A dosing tip has to hang in a beaker, and one hand must be able to raise or lower it on an upright steel rod 10 mm across. This part slides on the rod and carries the tip, its hose and, if wanted, probes of 5, 9, 12 and 13 mm. Together with the tip they are light.

Datum: the rod's axis and the underside of the tip's holder, in mm. The tip hangs 57 in front and 13 to the right; its shaft is 7 across, with an 18 long head that tapers from 10.06 to about 9.76. A locking lever, 21.5 wide and 4 thick, pivots on a 2 mm pin, 11 behind the rod and 15 up. It grips the rod when tilted 4° and frees it when level. A spring, 6.5 across and 19 long, pushes it up with 9 N, 30 in front of the rod, at a height of 21.5. There a stub of the lever, 3.4 across, reaches 2.5 down into the spring. Reagent splashes are normal. 2,000 a year.

Many sockets in one light piece call for moulding, and PP resists the splashes and is springy enough to grip.

A round head, 49 mm across and 24 mm high, holds the tip in a matching taper over a hole 7.6 to 7.7 mm across. Seven sockets from 5 to 13 mm take probes. Two of the 13 mm ones are open in front and have a slit behind, so they spring. The 12 mm one springs by a slit through its outer wall. This slit runs through the top, 24 mm high: if it ended at 21 like the other two, it would leave a closed ring 3 mm high, just where the draft makes the socket tightest. Blind holes from below, closed by 2 mm on top, core out the rest so that walls stay even.

The arm is a channel 28 mm wide with 2.5 mm walls, which leaves the lever about 0.7 mm on each side. A peg inside the spring stops the lever level, where the rod is free.

The rod runs in a 10.1 mm bore 18.5 mm long. Its play lets the tip drop by 0.1 / 18.5 x 57 = 0.3 mm. This bore is drilled after moulding, because draft would spoil its fit, and so is the 2.1 mm pin hole, which lies across the mould's pull.

CAD program (CadQuery, mm):

```python
"""Clamp."""

import math
import cadquery as cq

WALL, DRAFT, SLIM_DRAFT = 2.5, 1, 0.5


def lean(height, angle=DRAFT):
    return height * math.tan(math.radians(angle))


STIR_AT = (-4, 97)
STAND_Y = 165
STAND_D = 10
CLAMP_H = 24
CLAMP_HEAD_D = 49
ARM_W = 28
ARM_Y = (-45, 20)
CLAMP_REACH = STAND_Y - STIR_AT[1]
CLAMP_SIDE = [(-100, 0), (-26, 0, 50), (-10, -7, 20), (25, -7), (25, 16.5), (-30, CLAMP_H, 250), (-100, CLAMP_H)]
SOCKETS = [(1, 1, 13), (-16.5, 1, 12), (-9, 14, 5), (2, 16, 9), (17, -1, 5), (-11.5, -16, 13), (10.5, -16.5, 13)]  # x, y, diameter
CLAMP_CORING = [(-0.5, -11, 7), (10.5, -5, 6), (-1, -19.5, 5.5), (-16, 11.5, 5.5), (18, -8, 5), (-8, -5.5, 5), (-8, 7, 4.5), (19.5, 4.5, 4.5), (11.5, 2.5, 4), (-5.5, 19.5, 4), (10, 19.5, 4),
                (-18.5, -8.5, 3.5), (-3, 10, 3), (-11, 19.5, 3), (5.5, 9.5, 2.5)]
SLITS = [(-9, -9, 2, 6, 21), (9, -9, 2, 6, 21), (-23.5, 1, 4, 2, CLAMP_H)]  # x, y, width, length, height
TIP_AT = (13, 11)
TIP_HEAD_H = 18
TIP_SHAFT_D = 7
PIVOT = (11, 15)
CLAMP_SPRING_Y = -30
LEVER_STOP = 16


def inset(points, t):
    """A counter-clockwise outline, moved in by t."""
    moved = []
    for a, b, c in zip(points[-1:] + points, points, points[1:] + points[:1]):
        n, m = (cq.Vector(p[1] - q[1], q[0] - p[0]).normalized() for p, q in ((a, b), (b, c)))
        corner = cq.Vector(*b) + (n + m) * (t / (1 + n.dot(m)))
        moved.append((corner.x, corner.y))
    return moved


def across(points, half=150):
    """A side outline (y, z), extruded across; a corner (y, z, radius) is blended."""
    prism = cq.Workplane("YZ", origin=(-half, 0, 0)).polyline([corner[:2] for corner in points]).close().extrude(2 * half)
    for y, z, radius in (corner for corner in points if len(corner) > 2):
        prism = prism.edges(cq.selectors.NearestToPointSelector((0, y, z))).fillet(radius)
    return prism


def block(width, y0, y1, wide, narrow, radius=0, draft=SLIM_DRAFT, x=0):
    """A drafted block that has its sizes at height wide and tapers toward height narrow."""
    outline = cq.Sketch().rect(width, y1 - y0)
    if radius > 0:
        outline = outline.vertices().fillet(radius).reset()
    plane = cq.Plane((x, (y0 + y1) / 2, wide), (1, 0, 0), (0, 0, narrow - wide))
    return cq.Workplane(plane).placeSketch(outline).extrude(abs(narrow - wide), taper=draft)


def post(d, tip, root, at=(0, 0), draft=SLIM_DRAFT):
    """A round boss or core pin, d across at height tip and wider toward height root."""
    height = abs(root - tip)
    return cq.Solid.makeCone(d / 2, d / 2 + lean(height, draft), height, cq.Vector(*at, tip), cq.Vector(0, 0, root - tip))


def pin(d, length, at, along):
    return cq.Solid.makeCylinder(d / 2, length, cq.Vector(*at), cq.Vector(*along))


def clamp_channel(t):
    """The lever's channel in the clamp's arm, t under the arm's skin."""
    side = [*[corner[:2] for corner in CLAMP_SIDE[:4]], (25, 60), (-100, 60)]
    return block(ARM_W - 2 * t, ARM_Y[0] - WALL + t, ARM_Y[1] - t, CLAMP_H + 0.1, -10, 3.5 - t).intersect(across(inset(side, t)))


def tip_socket():
    return post(9.7, CLAMP_H - TIP_HEAD_H, CLAMP_H + 0.1, (TIP_AT[0], TIP_AT[1] - CLAMP_REACH))


drilled_holes = True

clamp = (
    cq.Workplane(obj=post(CLAMP_HEAD_D - 2 * lean(CLAMP_H, SLIM_DRAFT), 0, CLAMP_H, (0, -CLAMP_REACH)))
    .union(block(ARM_W, ARM_Y[0] - 8, ARM_Y[1], CLAMP_H + 0.1, -10, 3.5))
    .intersect(across(CLAMP_SIDE))
    .cut(clamp_channel(WALL))
    .union(post(STAND_D + 4.5, PIVOT[1] - 3.5, CLAMP_SIDE[2][1] + 1))  # guide of the rod
    .cut(post(STAND_D - 1, CLAMP_H, -10))
    .union(post(3.6, LEVER_STOP, 1, (0, CLAMP_SPRING_Y), DRAFT))  # peg of the spring; it stops the lever level, where the rod is free
)
for x, y, d in SOCKETS:
    clamp = clamp.cut(post(d, CLAMP_H, 0, (x, y - CLAMP_REACH)))
for x, y, d in CLAMP_CORING:
    clamp = clamp.cut(post(d, CLAMP_H - 2, 0, (x, y - CLAMP_REACH)))
for x, y, width, length, height in SLITS:  # they let the sockets spring; the third runs through the top, where its socket is tightest
    clamp = clamp.cut(block(width, y - CLAMP_REACH - length / 2, y - CLAMP_REACH + length / 2, 0, height, x=x))
clamp = clamp.cut(tip_socket())
clamp = clamp.cut(post(TIP_SHAFT_D + 0.3, CLAMP_H, 0, (TIP_AT[0], TIP_AT[1] - CLAMP_REACH)))
if drilled_holes:
    clamp = clamp.cut(pin(STAND_D + 0.1, 2 * CLAMP_H, (0, 0, -CLAMP_H), (0, 0, 1)))
    clamp = clamp.cut(pin(2.1, 2 * ARM_W, (-ARM_W, *PIVOT), (1, 0, 0)))

result = clamp
```
